On an indoor robot car, this part joins the wheel side of a gear motor to the edge of the deck. The datum is midway between two M3 screws, 17.5 mm apart vertically, that clamp it to the gearbox. The wheel's axis is level with the datum and 20.5 mm to one side. On that same side, 9.5 mm from the datum, the gearbox has a locating peg 4 mm across and 2 mm high.

The deck is 2.5 mm thick with its underside 11.7 mm above the datum; its edge notch is 10.3 mm wide and 2.65 mm deep, and the part slides in from the side. With the car on one wheel it is pushed up with 13.4 N, and the wheel's 7.3 N also tries to rock it. Keep clear of the wheel's hub, 4 mm in radius, and of the tyre, 6 mm out from the gearbox. The floor is 32.5 mm below the datum, with 15 mm to stay free. We need 12,000 a year.

The push is upward, so the deck must rest on something below it. A 10 mm stem fills the notch, and a 15 mm bar under the deck carries it on 2.35 mm at each side. Rocking adds 7.3 x 20.5 = 150 N mm, or 12 N over lips 12.65 mm apart. The worse lip then bears about 18.5 N on 4.5 x 2.5 mm: 1.6 MPa in shear, easy for laser-cut MDF.

A second bar above the deck, with a 0.3 mm gap, stops the rocking and lets the motor hang while its nuts are fitted.

An ear reaches out to the peg with a 4.2 mm hole and 2.4 mm of wall. It ends 6.5 mm from the wheel's axis, 2.5 mm clear of the hub. The 2.5 mm sheet is thicker than the peg is high, so nothing stands out toward the tyre but the screw heads. The screw holes are 3.2 mm.

The part in FreeCAD (millimetres):

```python
"""Outer bracket. The wheel pushes it up: the deck rests on its lower bar"""

import FreeCAD as App
import Part
from FreeCAD import Vector

SHEET = 2.5  # all MDF parts
TAB_PLAY = 0.3
TYRE_D = 65
AXLE_Z = TYRE_D / 2
M3_CLEAR = 3.2
BOX_W = 22.4
BOX_HOLE_X = -20.5
BOX_HOLE_PITCH = 17.5
PEG_X = -11
PEG_D = 4
MOTOR_GAP = 0.5  # the upper motor nuts fit under the deck by their flats, and can't turn there
DECK_Z = AXLE_Z + BOX_W / 2 + MOTOR_GAP
DECK_TOP = DECK_Z + SHEET
STEM_W, BRACKET_HEAD_W, BRACKET_HEAD_H, BRACKET_FOOT = 10, 15, 4.5, 4.5
PILOT_W, PILOT_PLAY = 9, 0.2  # the outer bracket's ear takes the gear motor's peg
bars = [DECK_TOP + TAB_PLAY - AXLE_Z, DECK_Z - BRACKET_HEAD_H - AXLE_Z]
hole_d = M3_CLEAR
pilot = PEG_X - BOX_HOLE_X

foot = -BOX_HOLE_PITCH / 2 - BRACKET_FOOT
stem = Part.makeBox(STEM_W, bars[0] - foot, SHEET, Vector(-STEM_W / 2, foot, 0))
heads = [
    Part.makeBox(BRACKET_HEAD_W, BRACKET_HEAD_H, SHEET, Vector(-BRACKET_HEAD_W / 2, bar, 0))
    for bar in bars
]
plate = stem.multiFuse(heads).removeSplitter()

levels = [foot, bars[0] + BRACKET_HEAD_H]
corners = [
    e for e in plate.Edges
    if abs(e.BoundBox.ZLength - SheetLength if False else e.Length - SHEET) < 1e-4
    and any(abs(e.CenterOfMass.y - y) < 1e-4 for y in levels)
] if False else [
    e for e in plate.Edges
    if abs(e.Length - SHEET) < 1e-4
    and any(abs(e.CenterOfMass.y - y) < 1e-4 for y in levels)
]
plate = plate.makeFillet(1, corners)

r = PILOT_W / 2
ear = Part.Wire([
    Part.LineSegment(Vector(0, -r, 0), Vector(pilot, -r, 0)).toShape(),
    Part.Arc(Vector(pilot, -r, 0), Vector(pilot + r, 0, 0), Vector(pilot, r, 0)).toShape(),
    Part.LineSegment(Vector(pilot, r, 0), Vector(0, r, 0)).toShape(),
    Part.LineSegment(Vector(0, r, 0), Vector(0, -r, 0)).toShape(),
])
plate = plate.fuse(Part.Face(ear).extrude(Vector(0, 0, SHEET))).removeSplitter()

plate = plate.cut(Part.makeCylinder((PEG_D + PILOT_PLAY) / 2, SHEET, Vector(pilot, 0, 0)))
for y in (-BOX_HOLE_PITCH / 2, BOX_HOLE_PITCH / 2):
    plate = plate.cut(Part.makeCylinder(hole_d / 2, SHEET, Vector(0, y, 0)))

result = plate
Part.show(result)
```
